The plastic skirt round a robot's base comes in two halves with 3 mm ABS walls, which meet at an upright seam on each side with a gap of 0.6 mm. This part is fixed inside one half and reaches behind the other, so that the two faces stay level when a hand presses beside the seam with 50 N. At the upper places it also ties its own half to a steel bracket, whose M4 thread lies 14 mm past the seam and whose face is 5.4 mm behind the wall's inside; the other half then slides over that screw. There are two places at each seam, so 2,400 are needed a year.

The tongue must bond to an ABS wall, so it is ABS too, milled from 5 mm sheet, which fills the space to the bracket, less about 0.4 mm for the adhesive. A laser would melt the edges of ABS and drive off toxic fumes. It is 50 x 24 mm: half its length is for the bond and half reaches past the seam. Pressed at its tip with 50 N, it bends at the seam with 50 x 25 / (24 x 5² / 6) = 12.5 MPa, well inside what ABS takes.

The other half slides over the screw, so nothing may stand proud. The hole, 14 mm from the middle, is countersunk for an M4 head that lies 0.2 mm under the face. Corners of 3 mm take the points off the free end, where the curved wall comes nearest. They give no lead-in: the end's edge toward the wall is square, and passes the edge of the other half with about 0.5 mm to spare. All four pieces are alike. At the lower places the hole stays empty, which is simpler than keeping two kinds.

The part in CadQuery (millimetres):

```python
"""Skirt tongue. Laps the seam between the skirts."""

import cadquery as cq

TONGUE = (50, 24, 5)
TONGUE_R = 3
TONGUE_HOLE = 14
CLEAR = {3: 3.4, 4: 4.5, 5: 5.5, 6: 6.6, 8: 9}  # clearance holes by screw size
SUNK_HEAD, SUNK_BY = 9, 0.2  # ISO 10642 M4, and how far it lies under the face

tongue = (
    cq.Workplane("XY")
    .box(*TONGUE, centered=(True, True, False))
    .edges("|Z")
    .fillet(TONGUE_R)
    .faces(">Z")
    .workplane(origin=(0, 0, TONGUE[2]))
    .pushPoints([(TONGUE_HOLE, 0)])
    .cskHole(CLEAR[4], SUNK_HEAD + 2 * SUNK_BY, 90)
)

result = tongue
```
